This half of the case of a 63 A, 400 V breaker pole, 17.8 mm wide in all, takes every inner part before an 8.9 mm deep opposite half closes it; 36,000 a year. Measured out from the front face of a 35 mm rail (IEC 60715) and up or down from its centre line, a 2 mm pin for the mechanism lies 39 mm out and 2 mm up, one for the toggle's 17 mm drum 57 mm out and 10.5 mm down, and M5 terminal screws 31 mm up and down, over 6 x 1.5 mm wire blades 16.5 mm out. The arc chute is 14.8 mm wide across the pole, a trip bar needs a 10.4 x 6 mm oval window through each side, four poles stand flat against each other, fingers must not reach live metal, and creepage to the earthed rail must be 6.3 mm or more.

At 36,000 a year a mould pays, and it can form pin bearings, stops, ribs and pockets in one piece, so that all parts are laid in from the open side. Glass-filled, flame-retardant nylon insulates, is stiff in thin walls and resists burning near the arc.

The room inside is 7.5 mm deep: half the chute takes 7.4 mm. That leaves 8.9 - 7.5 = 1.4 mm for the side wall.

The joint toward the rail is the weak point for creepage. A butt joint through the 2.6 mm rear wall would give only 2.6 mm. A tongue 1.2 mm thick therefore reaches 4.5 mm into the other half, and the path becomes 1.2 + 4.5 + 1.4 = 7.1 mm.

Four 3.7 mm spigots enter the other half and surround the rivets, whose heads sink into recesses and don't stand out at the side. The wire mouths are about 6.6 mm square, too small for a finger. Edges of openings where the mould halves meet lean 3 degrees, so the steel shuts without scraping.

CAD program (build123d, mm):

```python
"""Breaker shell. Everything is laid into it. Its spigots find the cover and sleeve the rivets.
x points up from the rail's centre line, y out from the rail's front face, and z from the parting toward the cover."""

from functools import cache
from math import acos, asin, atan2, degrees, radians, tan
from build123d import *

POLES, PITCH = 4, 17.8
BREAKER_W, BREAKER_H, BREAKER_SHOULDER, BREAKER_NOSE, BREAKER_D = POLES * PITCH, 77, 42, 45, 62
FOOT_DEPTH, FOOT_RECESS, FOOT_MOUTH, FOOT_SLOT = 5, 35.3, 32, 1.2  # IEC 60715 foot
HEEL_BEVEL, HOOK_FLARE = 2, 0.3  # the breaker tilts 12 degrees on its hook, and is off the rail at 8
BREAKER_SCREW_Y, BREAKER_WELL = 31, 8
POLE_GROOVE = (1, 2)
TOGGLE_AT = (-10.5, 57)
TOGGLE_D = 17
TOGGLE_W = 10
TOGGLE_OFF = 38.5
LUG_W = 6
LUG_T = 1.5
CASE_WALL, CASE_RIB, CASE_INSIDE, CASE_BOSS, CASE_SPIGOT = 1.5, 1.2, 7.5, 5, (3.7, 2)
CASE_COVE = 0.6  # radius of inside corners
CASE_BACK, CASE_LAP = 2.6, (1.2, 4.5)  # the wall toward the rail; its lapped joint gives over 7 of creepage
RIVETS, RIVET_D, RIVET_HEAD, RIVET_BOSS = [(-34.3, 1.6), (34.3, 1.6), (-19, 45.5), (19, 58.5)], 2, (3.5, 1.2), 6.2
RIVET_GRIP, RIVET_HOLE = BREAKER_W - 2 * (RIVET_HEAD[1] + 0.1), RIVET_D + 0.2
BAY_X = 24.3
BAY_FLOOR = 9.7
BAY_ROOF = 35.8
BREAKER_LUG_Z = 16.5
BREAKER_MOUTH = 6.6  # square, under the tongue: IP2X
GAS_VENT, SIDE_WINDOW, SIDE_WINDOW_AT, SIDE_WINDOW_LEAN = (5, 8.3), (10.4, 6), (0.2, 31.4), -35
LEAD_W = 9
LEAD_T = 1.5
LEAD_R = 1.2
LEAD_END = 37
LEAD_EAR, BIMETAL_KNEE, FULCRUM_D, FULCRUM_AT = (2.3, 14), 20.4, 2.4, 3.5  # the bimetal terminal's ears; its post, so far down from the knee
HORN_END = (-8.6, 16.5)
BIMETAL_LAP = 8
BIMETAL_GAP = 1
SETTING_Y = 5.4
SETTING_NUT = (22, 24.4)
SPLITTER = (11.5, 13.2)
CHUTE_AT, CHUTE_H = (-15.8, 11.9), 16.4
LATCH_W, LATCH_X, LATCH_Y = 8, (-42, -24, -19.3), (-3.8, -2.7)  # rail latch: tail, spring seat, stop; underside and top of its tail
LATCH_TRAVEL = 2.5
TRIP_Y = 32
TRIP_X = (-21.2, -7.2)
TRIP_WIRE = 3
TRIP_YOKE_T = 1.2
TRIP_YOKE_Y = (-5.5, 7.2)
TUBE_D = 8
PIVOT, PIVOT_PIN, WEB_Z = (2, 39), (2, 14), (2.4, 4.4)
TOGGLE_SWING = 82
TOGGLE_CRANK = (6.5, 8.5)
TOGGLE_LUG = (2.4, 10.5)
TOGGLE_PEG = 1.6
STOP_POST, STOP_POST_R = 2.4, 10.3
KNEE = (9.5, 7.2)
TOOTH_SLACK = 4.5
FINGER_D = 3
FINGER_AT = (15.8, -8.5)
TRIP_PADDLE = (1, 5, 5)
POLE_BLADE = (6.4, 2)
BLADE_PEG = (2.5, 9.5)
BLADE_NOSE = (-1, -20.5, 3)
MAIN_SEAT = (3.2, 3)
MAIN_SPRING = (4.2, 0.6, 11.8, 16.3, 9)
LATCH_SPRING = (2.5, 0.35, 7.5, 8.6, 8)
RETURN_WIRE = 0.4
RETURN_R = 3.3
RETURN_TURNS = 4.25
RETURN_LEG = 6
WALL = 2
FILLET = 0.8
DRAFT = 0.5
PLAY = 0.3
COVE = WALL / 2
SHUT_OFF = 3  # the lean of an opening's edges where the mould's halves shut along them
POCKET_L = 10.6
CAGE_T = 1.2
CAGE_W = 10.4
TIP_T = 1.2
SIDES = (-1, 1)
CUT = Mode.SUBTRACT


def span(size, middle=0):
    return middle - size / 2, middle + size / 2


def lean(height, draft=DRAFT):
    """How far a drafted wall draws in over its height."""
    return height * tan(radians(draft))


def prism(face, zs, draft=0, mode=Mode.ADD, on=Plane.XY, end_r=0):
    """Extrudes a face from the first height to the second, narrowing by the draft. The edges of that end may be rounded."""
    rise = (0, 0, abs(zs[1] - zs[0]))
    solid = Solid.extrude_taper(face, rise, draft) if draft else Solid.extrude(face, rise)
    if end_r:
        solid = solid.fillet(end_r, solid.faces().sort_by(Axis.Z)[-1].edges())
    if zs[1] < zs[0]:
        solid = solid.mirror(Plane.XY)
    add(solid.moved(on.location * Pos(0, 0, zs[0])), mode=mode)


def block(xs, ys, zs, draft=0, r=0, mode=Mode.ADD, on=Plane.XY, end_r=0):
    """A rectangular pad or pocket between limits."""
    with BuildSketch() as outline:
        with Locations((sum(xs) / 2, sum(ys) / 2)):
            Rectangle(abs(xs[1] - xs[0]), abs(ys[1] - ys[0]))
        if r:
            fillet(outline.vertices(), r)
    prism(outline.face(), zs, draft, mode, on, end_r)


def hollow(xs, ys, zs, r=COVE, mode=CUT):
    """A drafted pocket from the first height to its floor, with all inside corners rounded."""
    with BuildPart() as pocket:
        block(xs, ys, zs, DRAFT)
        fillet([edge for edge in pocket.edges() if abs(edge.center().Z - zs[0]) > r / 2], r)
    add(pocket.part, mode=mode)


def boss(d, zs, at=(0, 0), draft=0, mode=Mode.ADD, on=Plane.XY, end_r=0):
    """A round boss or hole."""
    with BuildSketch() as outline:
        with Locations(at):
            Circle(d / 2)
    prism(outline.face(), zs, draft, mode, on, end_r)


def rounded(corners, r=0):
    """A polygon whose corners have this radius, or their own third number."""
    with BuildSketch() as outline:
        Polygon(*[corner[:2] for corner in corners], align=None)
        for x, y, *own in corners:
            if radius := (own or [r])[0]:
                fillet(outline.vertices().sort_by_distance((x, y))[0], radius)
    return outline.face()


def polar(r, angle):
    return Vector(r, 0).rotate(Axis.Z, angle)


def bearing(way):
    return degrees(atan2(way.Y, way.X))


def meet(a, from_a, b, from_b):
    """The point at these distances from a and b, to the left of the way from a to b."""
    way = Vector(b) - Vector(a)
    return Vector(a) + polar(from_a, bearing(way) + degrees(acos((way.length ** 2 + from_a ** 2 - from_b ** 2) / (2 * way.length * from_a))))


CRANK_OFF, CRANK_ON = (Vector(TOGGLE_AT) + polar(TOGGLE_CRANK[0], TOGGLE_CRANK[1] + TOGGLE_OFF - turn) for turn in (0, TOGGLE_SWING))
KNEE_ON = Vector(PIVOT) + KNEE
LINK_L = (KNEE_ON - CRANK_ON).length
KNEE_OFF = meet(CRANK_OFF, LINK_L, PIVOT, Vector(KNEE).length)
CLOSER_SWING = bearing(KNEE_OFF - PIVOT) - bearing(Vector(KNEE))
CRADLE_SWING = CLOSER_SWING - TOOTH_SLACK
CRADLE = Pos(PIVOT) * Rot(0, 0, CRADLE_SWING)
ARM_PEG = CRADLE * Pos(0, BLADE_PEG[1])
OFF_POST = meet(ARM_PEG.position, (POLE_BLADE[0] + STOP_POST) / 2, TOGGLE_AT, STOP_POST_R)  # stops both the open arm and the toggle
LUG_ASIDE = degrees(asin((TOGGLE_LUG[0] + STOP_POST) / 2 / STOP_POST_R))
LUG_OFF = bearing(OFF_POST - TOGGLE_AT) - LUG_ASIDE
ON_POST = Vector(TOGGLE_AT) + polar(STOP_POST_R, LUG_OFF - TOGGLE_SWING - LUG_ASIDE)
RETURN_REACH = RETURN_R + (RETURN_WIRE + TOGGLE_PEG) / 2
RETURN_SPRING = Pos(*TOGGLE_AT, RETURN_WIRE / 2 + PLAY / 2 - CASE_INSIDE) * Rot(0, 0, TOGGLE_CRANK[1] + TOGGLE_OFF + degrees(acos(RETURN_REACH / TOGGLE_CRANK[0])) + 360 * RETURN_TURNS)
WINDOW = Pos(SIDE_WINDOW_AT) * Rot(0, 0, SIDE_WINDOW_LEAN)
TONGUE_Y = BREAKER_LUG_Z + LUG_T + LEAD_T / 2
COIL_LEAD_Y = TRIP_Y - TUBE_D / 2 - TRIP_WIRE - LEAD_T / 2
HORN_X = PIVOT[0] + BLADE_NOSE[0] - BLADE_NOSE[2] - TIP_T
BIMETAL_X = PIVOT[0] + FINGER_AT[0] - FINGER_D / 2 - BIMETAL_GAP
BIMETAL_LEG = Vector(BIMETAL_KNEE, TONGUE_Y), Vector(BIMETAL_X + LEAD_T / 2, BIMETAL_LAP)
FULCRUM = BIMETAL_LEG[0] + Vector(FULCRUM_AT, -(LEAD_T + FULCRUM_D) / 2).rotate(Axis.Z, bearing(BIMETAL_LEG[1] - BIMETAL_LEG[0]))
EAR_X = (BAY_X - 0.08 - LEAD_EAR[0], BAY_X - 0.08)


def pole_side():
    """A pole's outline. IEC 60715 foot: a fixed hook above the rail, the latch below."""
    recess, hook, end = FOOT_RECESS / 2, FOOT_MOUTH / 2, BREAKER_H / 2
    with BuildSketch() as side:
        Polygon((-end, -FOOT_DEPTH), (BAY_X, -FOOT_DEPTH), (end, HEEL_BEVEL - FOOT_DEPTH), (end, BREAKER_SHOULDER), (-end, BREAKER_SHOULDER), align=None)
        Rectangle(BREAKER_NOSE, BREAKER_D, align=(Align.CENTER, Align.MIN))
        fillet(side.vertices(), FILLET)
        with Locations(TOGGLE_AT):
            Circle(TOGGLE_D / 2)
        Polygon((-recess, -FOOT_DEPTH), (hook, -FOOT_DEPTH), (hook, -FOOT_SLOT - HOOK_FLARE), (recess, -FOOT_SLOT), (recess, 0), (-recess, 0), align=None, mode=CUT)
    return side.face()


def pole_body():
    """Half a pole, solid."""
    with BuildPart() as body:
        prism(pole_side(), (0, -PITCH / 2), DRAFT)
        for way in SIDES:
            block(span(2 * POLE_GROOVE[0], way * BREAKER_H / 2), (-2 * FOOT_DEPTH, BREAKER_D), (-PITCH / 2, POLE_GROOVE[1] - PITCH / 2), DRAFT, mode=CUT)
    return body.part


def side_window(grow=0):
    with BuildSketch() as window:
        SlotOverall(SIDE_WINDOW[0] + grow, SIDE_WINDOW[1] + grow)
    return window.face()


def pole_openings():
    """The ways through a pole's outer wall, for the toggle, the wires, the screwdrivers, the gas and the latch."""
    far, drum, latch = BREAKER_H + BREAKER_D, (TOGGLE_W + PLAY) / 2, (LATCH_W + PLAY) / 2
    lintel, flare = BREAKER_LUG_Z + LUG_T + 0.1, lean(latch, SHUT_OFF) + 0.1
    with BuildPart() as ways:
        boss(TOGGLE_D + 0.4 + 2 * lean(drum, SHUT_OFF), (0, -drum), TOGGLE_AT, SHUT_OFF)
        for side in SIDES:
            block((side * BREAKER_SCREW_Y, side * far), (lintel - BREAKER_MOUTH, lintel + lean(LUG_W / 2, SHUT_OFF)), (0, -BREAKER_MOUTH / 2), SHUT_OFF)
            boss(BREAKER_WELL, (-far, 1 - BAY_ROOF), (side * BREAKER_SCREW_Y, 0), on=Plane.XZ)
        boss(3.2, (SETTING_NUT[0] - 2 * CASE_RIB, far), (SETTING_Y, 0), on=Plane.YZ)
        block((-far, CASE_RIB - BAY_X), GAS_VENT, (0, 1 - SPLITTER[1] / 2), SHUT_OFF, end_r=CASE_COVE)
        for x, over in ((BREAKER_H / 2, LATCH_Y[1]), (FOOT_RECESS / 2, -FOOT_SLOT)):
            block(span(CASE_RIB, -x), (LATCH_Y[0] - flare, over + flare), (0, -latch), SHUT_OFF)
    return ways.part


@cache
def pole_half():
    """What shell and cover share. It lies below the parting."""
    floor, end, recess = -CASE_INSIDE, BREAKER_H / 2, FOOT_RECESS / 2
    roof, nose, top = BREAKER_SHOULDER - CASE_WALL, BREAKER_NOSE / 2 - CASE_WALL, BREAKER_D - CASE_WALL
    yoke_x, yoke_y = (TRIP_X[0] - TRIP_YOKE_T - 0.1, TRIP_X[1] + TRIP_YOKE_T + 0.1), (TRIP_Y + TRIP_YOKE_Y[0] - 0.1, roof)
    chute_x, chute_y = span(SPLITTER[0] + 0.2, CHUTE_AT[0]), span(CHUTE_H + 0.2, CHUTE_AT[1])
    latch_seat = LATCH_X[1] - LATCH_SPRING[2]

    def pocket(xs, ys, deep=CASE_INSIDE):
        block(xs, ys, (0, -deep), DRAFT, mode=CUT)

    def rib(xs, ys, to=0):
        block(xs, ys, (floor, -to), DRAFT)

    with BuildPart() as half:
        add(pole_body())
        chamber = [(-BAY_X, CASE_BACK), (BAY_X, CASE_BACK), (BAY_X, roof), (nose, roof), (nose, top), (TOGGLE_AT[0] + TOGGLE_D / 2 - 1, top),
                   (CRANK_OFF.X, CRANK_OFF.Y + CASE_RIB), (TOGGLE_AT[0], top), (-nose, top), (-nose, roof), (-BAY_X, roof)]
        prism(rounded(chamber, FILLET), (0, floor), DRAFT, CUT, end_r=CASE_COVE)
        boss(TOGGLE_D - 2 * CASE_RIB, (0, floor), TOGGLE_AT, DRAFT, CUT, end_r=CASE_COVE)
        # seats for the magnetic trip, the arc chute, the horn and the setting nut
        rib((-BAY_X - 0.5, yoke_x[1] + CASE_RIB), (yoke_y[0] - CASE_RIB, roof + CASE_RIB), TRIP_PADDLE[2] + 0.5)
        pocket(yoke_x, yoke_y)
        rib((-BAY_X - 0.5, chute_x[1] + CASE_RIB), (CASE_WALL / 2, chute_y[1] + CASE_RIB), SPLITTER[1] / 2)
        pocket(chute_x, chute_y)
        rib((chute_x[0], chute_x[1] - CASE_RIB), (chute_y[1], chute_y[1] + CASE_RIB))
        rib((HORN_X - LEAD_T - CASE_WALL, HORN_X - LEAD_T), (HORN_END[1] + 1, COIL_LEAD_Y - LEAD_T / 2 - LEAD_R))
        rib((SETTING_NUT[0] - CASE_RIB, BAY_X + 0.5), (CASE_WALL / 2, BAY_FLOOR))
        pocket((SETTING_NUT[0] - 0.1, SETTING_NUT[1] + 0.02), span(5.6, SETTING_Y))
        # the bimetal terminal's ear is keyed between a stop and the bay's wall, and its leg bends over a post
        rib((EAR_X[0] - WALL, EAR_X[0]), span(2 * LEAD_T, TONGUE_Y + 0.5), LEAD_W / 2 + 0.1)
        boss(FULCRUM_D + 2 * lean(CASE_INSIDE - LEAD_W / 2), (floor, 0), FULCRUM, DRAFT)
        for side in SIDES:  # terminal bays: cage, tongue and lug
            for ys in ((BAY_FLOOR, BAY_ROOF), (BAY_ROOF + CASE_WALL, roof)):
                hollow(span(POCKET_L, side * BREAKER_SCREW_Y), ys, (0, -CAGE_W / 2 - CAGE_T - 0.2), CASE_COVE)
            pocket((side * (BAY_X - 0.5), side * (LEAD_END + 0.1)), span(LEAD_T + 0.1, TONGUE_Y), LEAD_W / 2 + 0.1)
            pocket((side * (BAY_X - 0.5), side * BREAKER_SCREW_Y), (BREAKER_LUG_Z - 0.2, TONGUE_Y), LUG_W / 2 + 0.2)
        add(pole_openings(), mode=CUT)
        inner, outer = span(POCKET_L, BREAKER_SCREW_Y)
        prism(rounded([(inner, WALL - FOOT_DEPTH), (outer, 0), (outer, GAS_VENT[1]), (inner, GAS_VENT[1])], FILLET), (0, floor), DRAFT, CUT, end_r=CASE_COVE)
        hollow((recess + CASE_WALL, BAY_X), (CASE_WALL - FOOT_DEPTH, 0), (0, floor), CASE_COVE)
        # tunnel of the rail latch, and the pocket of its spring
        under, way = LATCH_Y[0] - 0.1, LATCH_X[1] - LATCH_TRAVEL
        tunnel = [(-end - 1, under), (1 - recess, under), (1 - recess, 0.1 - FOOT_SLOT), (LATCH_X[2], 0.1 - FOOT_SLOT), (LATCH_X[2], 0), (way, 0), (way, LATCH_Y[1] + 0.1), (-end - 1, LATCH_Y[1] + 0.1)]
        prism(rounded(tunnel), (0, -(LATCH_W + PLAY) / 2), DRAFT, CUT)
        pocket((latch_seat, LATCH_X[1]), (LATCH_Y[1], 0), LATCH_SPRING[0] / 2 + 0.1)
        hollow((latch_seat, way), (CASE_RIB, GAS_VENT[0] - CASE_RIB), (0, floor), CASE_COVE)
        for xs in ((POLE_GROOVE[0] + CASE_WALL - end, latch_seat - CASE_WALL), (latch_seat + CASE_RIB, way - CASE_RIB), (way + CASE_RIB, LATCH_X[2] - 0.2)):
            pocket(xs, (CASE_WALL - FOOT_DEPTH, -0.2))
        # bearings, stops and rivet bosses
        for at, to in ((PIVOT, WEB_Z[1]), (TOGGLE_AT, TOGGLE_W / 2)):
            boss(CASE_BOSS, (floor, -to - PLAY / 2), at, DRAFT)
            boss(PIVOT_PIN[0], (0, -PIVOT_PIN[1] / 2 - 0.1), at, mode=CUT)
        for at in (OFF_POST, ON_POST):
            boss(STOP_POST + 2 * lean(CASE_INSIDE), (floor, 0), at, DRAFT)
        for at in RIVETS:
            boss(RIVET_BOSS, (floor, 0), at, DRAFT)
            boss(RIVET_HOLE, (0, -PITCH / 2), at, DRAFT, CUT)
            boss(RIVET_HEAD[0] + PLAY, (-PITCH / 2, (BREAKER_W - RIVET_GRIP - PITCH) / 2), at, mode=CUT)
        prism(WINDOW * side_window(), (-PITCH / 2, floor), mode=CUT)
    return half.part


outer, _, long, *_ = MAIN_SPRING
x, y = PIVOT[0] + MAIN_SEAT[0] + long, PIVOT[1] + MAIN_SEAT[1]
with BuildPart() as shell:
    add(pole_half())
    block((x - 1.8, x + CASE_RIB), span(outer + 2.2, y), (-CASE_INSIDE, outer / 2), DRAFT)  # seat of the main spring
    block((x, BREAKER_NOSE / 2 - 1), span(CASE_WALL, y + 0.5), (-CASE_INSIDE, 0), DRAFT)
    block((x - 3, x + 0.02), span(outer + 0.2, y), (outer / 2, -outer / 2), DRAFT, mode=CUT)
    block(span(2 * BAY_X - 2), (CASE_BACK - CASE_LAP[0], CASE_BACK), (0, CASE_LAP[1]), DRAFT)
    peg = (RETURN_SPRING * Pos(RETURN_REACH, RETURN_LEG - 1.5)).position
    boss(TOGGLE_PEG, (-CASE_INSIDE, -TOGGLE_W / 2 - PLAY), (peg.X, peg.Y))
    for at in RIVETS:
        boss(CASE_SPIGOT[0], (0, CASE_SPIGOT[1]), at, 2 * DRAFT)
        boss(RIVET_HOLE, (0, CASE_SPIGOT[1]), at, mode=CUT)

result = shell.part
```
